- Rubber element that keeps a turboprop's shake out of its mount. Two work as a pair, one on each side of a steel plate fixed to the engine.
- Datum: the axis of the M12 through-bolt. A steel spacer, 24 mm across, surrounds the bolt and holds two outer plates 53 mm apart.
- The engine's plate is 15 mm thick and 92 mm wide. Square to that width it reaches 32 mm past the axis one way and 80 mm the other. It has a 38 mm hole on the axis, and two 6 mm pins 32 mm either side that stand 6.5 mm proud.
- The outer plates are flat, 98 × 56 mm.
- Each block must be squeezed by 10 to 25% when the bolt is tight.
- Load on a pair: 6 kN along the bolt, 5.7 kN across it.
- Heat from the engine's case, taken as 120 °C.
- 600 a year.

Tightening leaves (53 − 15)/2 = 19 mm for each block. I mould it 23 mm thick, so it is squeezed by 4 mm, or 17%, in the middle of the range.

The material is silicone, because natural rubber hardens at 120 °C. At 600 a year a compression mould pays, and the sides taper by 1° to release.

The face is 88 × 46 mm, which stays inside both plates. A 38 mm spigot, 7 mm long, enters the engine plate's hole. It keeps 7 mm of rubber between plate and spacer, so a sideways load meets rubber before steel. Two spigots fill 14 of the 15 mm and don't touch.

The 23.4 mm bore grips the 24 mm spacer. Two blind 6 mm holes, 9 mm deep, take the pins and stop the block turning.

If one block takes all 6 kN, the pressure on the engine's plate is about 2.1 MPa. If the spigots alone take the 5.7 kN across, they bear 5,700/(24 × 14) = 17 MPa on the spacer, which is high for silicone. The rubber's hardness has to be settled by test.

The model, in CadQuery:

```python
"""Isolator block. As moulded: the through-bolt squeezes its 23 mm to 19 mm."""

import cadquery as cq

BLOCK_W = 88
BLOCK_H = 46
BLOCK_FREE = 23
SPIGOT_D = 38
BLOCK_BORE = 23.4
WEB_T = 15
DOWEL_AT = 32

outline = cq.Sketch().rect(BLOCK_W, BLOCK_H).vertices().fillet(5)

block = cq.Workplane("XY").placeSketch(outline).extrude(BLOCK_FREE, taper=1)
spigot = cq.Workplane("XY").circle(SPIGOT_D / 2).extrude(-(WEB_T / 2 - 0.5))
dowels = (
    cq.Workplane("XY")
    .pushPoints([(-DOWEL_AT, 0), (DOWEL_AT, 0)])
    .circle(6 / 2)
    .extrude(18 / 2)
)

result = (
    block.union(spigot)
    .faces("<Z")
    .workplane()
    .hole(BLOCK_BORE)
    .cut(dowels)
)
```
